One side of a glazed box lid, 195 mm from front to back, needs a strip that carries the pane's edge and closes down over the case wall below. From its lower edge and outer face, the 2 mm pane's underside lies 19.2 mm up and its edge 4 mm in, and a 3 mm top board with a 45-degree edge closes over it, flush at 24.5 mm. The front and rear strips are 6 mm thick, with the outer 3 mm of their ends mitred at 45 degrees and the inner 3 mm cut back by 6 mm to take this strip. A thumb may press on the pane with 20 N; the outside is on show and must have no visible joint, and 20,000 are needed a year for dry rooms.

A thumb on the pane should load wood, not sealant. The inner half of the top edge is therefore cut down by 5.3 mm, leaving a 3 mm ledge with 19.2 mm of board under it. The pane bears on 2 mm of the ledge and has 1 mm of room at its edge. Pane and top board take 5 mm of the 5.3 mm, so closing the lid top does not pinch the glass.

The outer half of that edge is mitred, and the top board seats there with its seam on the corner. The ends are mitred too, and their inner half stops 3.3 mm short, which leaves 0.3 mm for glue in the neighbours' steps.

The strip is 6 mm MDF, 195 x 24.5 mm, sawn and then routed from the inner face. Its show edges are broken by 0.5 mm and it is painted white.

The part in CadQuery (millimetres):

```python
"""Lid side, lying on its outer face (z = 0): its lower edge is on y = 0, and up is +y."""

import cadquery as cq

WIDTH, DEPTH = 200, 195
WALL, PANEL = 6, 3  # stock MDF sheets
CUT = WALL / 2  # depth of grooves and rebates
FIT = 0.3  # room for glue
EASE = 0.5  # edges of the show faces, broken by sanding before paint
LID_H = 24.5
GLASS = 2
LEDGE = PANEL + FIT + GLASS  # the pane lies on a ledge of the rim, so far under the top face


def board(length, height):
    return (
        cq.Workplane("XY")
        .box(length, height, WALL, centered=(True, False, False))
        .faces("<Z")
        .edges()
        .chamfer(EASE)
    )


def mitre(plane, edge, rebate):
    """The waste of a mitred rebate, which leaves the seam on the corner."""
    return (
        cq.Workplane(plane)
        .polyline([
            (edge, 0),
            (edge, WALL),
            (edge - rebate, WALL),
            (edge - rebate, CUT),
            (edge - CUT, CUT),
        ])
        .close()
        .extrude(WIDTH, both=True)
    )


def wall(length, height, rebate):
    """Fronts and backs are rebated by a whole wall, and the sides go into them."""
    end = mitre("XZ", length / 2, rebate)
    return board(length, height).cut(end).cut(end.mirror("YZ"))


length = DEPTH
rebate = CUT + FIT

result = wall(length, LID_H, rebate).cut(
    mitre("YZ", LID_H, LEDGE)  # the lid top seats on the mitre alone, and shuts the pane in
)
```
